- Turns a stack of plastic screw flights that meter fertiliser out of a drone's hopper.
- Distances run forward from the front face of the rear bearing.
- Rear bearing: a plain nylon bore of 8.25 mm, from −10 to 0.
- Flights: seven nylon mouldings with hexagon bores 9.9 mm across flats at their ends and 9.6 mm in the middle, filling 6 to 188. They must be held there lengthwise, yet come off for cleaning.
- Gear motor: a hexagon socket 9.6 mm across flats, from 192 to its bottom at 209.
- Torque: 5 N m running, 10 N m at a jam, at 480 rpm.
- Damp, corrosive granules all round.
- Needed: 8,000 a year.

Motor and flights both drive through hexagons, so I start from 9.525 mm hexagon bar. No keys or pins are needed, and the flights slide on. Stainless 303 would cut freely, but its sulphides start pits in damp chlorides, and potash fertiliser is one. So the bar must be 316, which resists them far better and turns more slowly.

The bar is sawn to 218 mm, and only its ends and grooves are turned. The rear end becomes an 8 mm journal. Its shoulder stops 1.5 mm short of the bearing, which gives end float, so the motor's socket and the bearing don't fight over length. The front end is chamfered to find the socket.

Two grooves with 8 mm floors take DIN 6799 clips at the ends of the flight stack. Set close against the stack, they'd leave its 182 mm only 0.05 mm of play. Seven mouldings, each 0.1 mm long, add 0.7 mm, and nylon grows by about 0.7% in room air and 2.5% when soaked, another 1.3 to 4.5 mm, so the last clip wouldn't go in, or would be pinched fast. Moving a groove can't cure that alone, because the motor's socket is only 3 mm ahead of a front clip set there. So the flights must change from nylon to acetal, which grows by less than 0.5% even in water, or 0.9 mm, and I ask their designer for that. With the mouldings' 0.7 mm that makes 1.6 mm, so I set the front groove 2 mm further forward, which gives 2.05 mm of play and still leaves 1 mm between its clip and the motor's socket. The front groove is the weakest place, because all the torque passes it: 16 × 10 N m / (π × 8³) gives 99 MPa of shear at a jam and half that in running, which 316 bears: even annealed, it yields in shear only at about 118 MPa.

The part in build123d (millimetres):

```python
"""Screw shaft. z runs forward from a point 3 mm ahead of the rear bearing's front face."""

import math
from build123d import *

FLIGHT_PITCH = 52
FLIGHTS = 7
FLIGHT_FROM = 3
HEX, JOURNAL_D, SCREW_REAR, SCREW_FRONT = 9.525, 8, -12, 206


def outline(points, r=0):
    """A polygon whose corners are rounded by r, or by a point's third number."""
    area = sum(a[0] * b[1] - a[1] * b[0] for a, b in zip(points, points[1:] + points[:1]))
    with BuildSketch() as sketch:
        Polygon(*[p[:2] for p in (points if area > 0 else points[::-1])], align=None)
        for p in points:
            if radius := (p[2] if len(p) > 2 else r):
                fillet(sketch.vertices().sort_by_distance((p[0], p[1], 0))[0], radius)
    return sketch.face()


def polar(r, angle, at=(0, 0)):
    return (at[0] + r * math.cos(math.radians(angle)), at[1] + r * math.sin(math.radians(angle)))


def ring_of(r, count, start=0, at=(0, 0)):
    return [polar(r, start + 360 * k / count, at) for k in range(count)]


def prism(face, z0, z1, draft=0, plane=Plane.XY):
    """The face at z0 drawn to z1, narrowing by the draft on its way."""
    solid = Solid.extrude_taper(face, (0, 0, abs(z1 - z0)), draft) if draft else Solid.extrude(face, (0, 0, abs(z1 - z0)))
    if z1 < z0:
        solid = solid.mirror(Plane.XY)
    return solid.moved(plane.location * Location((0, 0, z0)))


def pad(face, z0, z1, draft=0, plane=Plane.XY):
    add(prism(face, z0, z1, draft, plane))


def turned(profile, mode=Mode.ADD, plane=Plane.XY):
    """A profile of (radius, height) revolved about the plane's normal."""
    add(Solid.revolve(outline(profile).moved(Plane.XZ.location), 360, Axis.Z).moved(plane.location), mode=mode)


SCREW_SHOULDER = -1.5
FLIGHT_PLAY = 2  # for the acetal flights' swelling and moulding tolerance
SCREW_CLIPS = (FLIGHT_FROM - 1, FLIGHT_FROM + FLIGHTS * FLIGHT_PITCH / 2 + FLIGHT_PLAY)  # grooves for DIN 6799, size 8

with BuildPart() as shaft:
    pad(outline(ring_of(HEX / math.sqrt(3), 6)), SCREW_REAR, SCREW_FRONT)
    r = JOURNAL_D / 2
    turned([(0, SCREW_REAR), (r - 1, SCREW_REAR), (r, SCREW_REAR + 1), (r, SCREW_SHOULDER), (6, SCREW_SHOULDER), (6, SCREW_FRONT - 2), (4, SCREW_FRONT), (0, SCREW_FRONT)], Mode.INTERSECT)
    for z in SCREW_CLIPS:
        turned([(4, z - 0.02), (7, z - 0.02), (7, z + 1.03), (4, z + 1.03)], Mode.SUBTRACT)

result = shaft.part
```
